Design the timing pulley for a wrist motor, 5,000 a year. It drives an AT3 belt, 13 mm wide, and the ratio asks for 22 teeth.

Datum is the shoulder on the motor's shaft. Ahead of it the shaft is 9.98 mm across and ends at 17.5 mm, with an M4 thread in its end. A 3 mm wide key stands 1.2 mm out of it, from 1.5 to 15.5 mm. The belt's middle runs at 15.3 mm, and there is room up to 27 mm. Near the shoulder the pulley turns inside a 29 mm opening.

Two pressed guide rims, 0.76 mm thick with 16.54 mm bores, have to be held against the ends of the teeth. Torque is 3.6 N m at peak and reverses constantly, so there must be no play on the shaft. The belt pulls across with 245 N. Belt dust and a little grease are about.

Reversing torque and a thin wall over the key call for steel: C45, turned from bar, hobbed and blackened. The rims are separate so that the hob can run out past the teeth. A bead rolled over each one holds it.

The 22 teeth are 20.6 mm across and 14.5 mm wide, which leaves the belt 0.75 mm on each side. A 15 mm neck reaches back to the shaft's shoulder.

To be free of play the pulley is bonded on. The 10 mm bore is 16 mm long, so it reaches past the belt's middle. Less the keyway it offers about 445 mm², and at 5 MPa that carries 11 N m. The key is a safeguard: alone it would see 720 N. The keyway leaves 0.9 mm of neck at its corners, the thinnest wall.

The keyway ends in a wider chip room for the broach. A web beyond it takes the M4 screw. It stands 0.5 mm off the shaft's end, so the screw pulls the neck onto the shoulder.

The part in CadQuery (millimetres):

```python
"""Pulley. As staked: a bead is rolled over each rim."""

from math import pi, radians, tan
import cadquery as cq

M4_CLEAR = 4.5
LEAD_IN = 0.3
TEETH, BELT_PITCH, PULLEY_W = 22, 3, 14.5
CORD_HEIGHT, TOOTH_DEPTH, GROOVE_FLOOR_W, GROOVE_FLANK, TOOTH_R = 0.2, 1.1, 1.65, 25, 0.2  # ISO 17396 AT3: the belt's tooth, 1.5 wide at its tip and 1.1 high, bears on the floor
PULLEY_D = round(TEETH * BELT_PITCH / pi - 2 * CORD_HEIGHT, 1)
PULLEY_L = 24
PULLEY_NECK_D = 15
PULLEY_END_HOLE = 10
RIM_T = 0.76
RIM_SEAT_D, BEAD_D, BEAD_T = 16.5, 17.5, 0.7
PULLEY_BORE, PULLEY_BORE_L, PULLEY_WEB, CHIP_ROOM_D, CHIP_ROOM_W = 10, 18, 1.5, 13.2, 2  # the bonded seat reaches past the belt's middle
PULLEY_KEY = (3, 3, 14)
PULLEY_KEYWAY = 1.4
TEETH_TO = PULLEY_L - BEAD_T - RIM_T
TEETH_FROM = TEETH_TO - PULLEY_W


def pulley_teeth():
    """The toothed section, as the hob leaves it."""
    floor, spread = PULLEY_D / 2 - TOOTH_DEPTH, 1.2 * TOOTH_DEPTH * tan(radians(GROOVE_FLANK))
    groove = [(0, -GROOVE_FLOOR_W / 2), (1.2 * TOOTH_DEPTH, -GROOVE_FLOOR_W / 2 - spread), (1.2 * TOOTH_DEPTH, GROOVE_FLOOR_W / 2 + spread), (0, GROOVE_FLOOR_W / 2),
              (0, -GROOVE_FLOOR_W / 2)]
    return (
        cq.Sketch()
        .circle(PULLEY_D / 2)
        .parray(floor, 0, 360, TEETH)
        .polygon(groove, mode="s")
        .reset()
        .vertices()
        .fillet(TOOTH_R)
    )


inner, outer = TEETH_FROM - RIM_T, TEETH_TO + RIM_T

# neck, bead, rim seats and bead
body = (
    cq.Workplane("XY")
    .circle(PULLEY_NECK_D / 2)
    .extrude(inner - BEAD_T)
    .faces("<Z")
    .edges()
    .chamfer(LEAD_IN)
    .faces(">Z")
    .workplane()
    .circle(BEAD_D / 2)
    .extrude(BEAD_T)
    .faces(">Z")
    .workplane()
    .circle(RIM_SEAT_D / 2)
    .extrude(outer - inner)
    .faces(">Z")
    .workplane()
    .circle(BEAD_D / 2)
    .extrude(BEAD_T)
)

teeth = cq.Workplane("XY", origin=(0, 0, TEETH_FROM)).placeSketch(pulley_teeth()).extrude(PULLEY_W)

# bore, with chip room at its end
bore = (
    cq.Workplane("XY")
    .circle(PULLEY_BORE / 2)
    .extrude(PULLEY_BORE_L - CHIP_ROOM_W)
    .faces(">Z")
    .workplane()
    .circle(CHIP_ROOM_D / 2)
    .extrude(CHIP_ROOM_W)
)

keyway = cq.Workplane("XY").box(
    PULLEY_BORE / 2 + PULLEY_KEYWAY, PULLEY_KEY[0] + 0.02, PULLEY_BORE_L - CHIP_ROOM_W, centered=(False, True, False)
)

result = (
    body.union(teeth)
    .cut(bore)
    .faces(">Z")
    .workplane(origin=(0, 0, PULLEY_L))
    .cboreHole(M4_CLEAR, PULLEY_END_HOLE, PULLEY_L - PULLEY_BORE_L - PULLEY_WEB)
    .faces("<Z or >Z")
    .edges(cq.selectors.RadiusNthSelector(0))
    .chamfer(LEAD_IN)
    .cut(keyway)
)
```
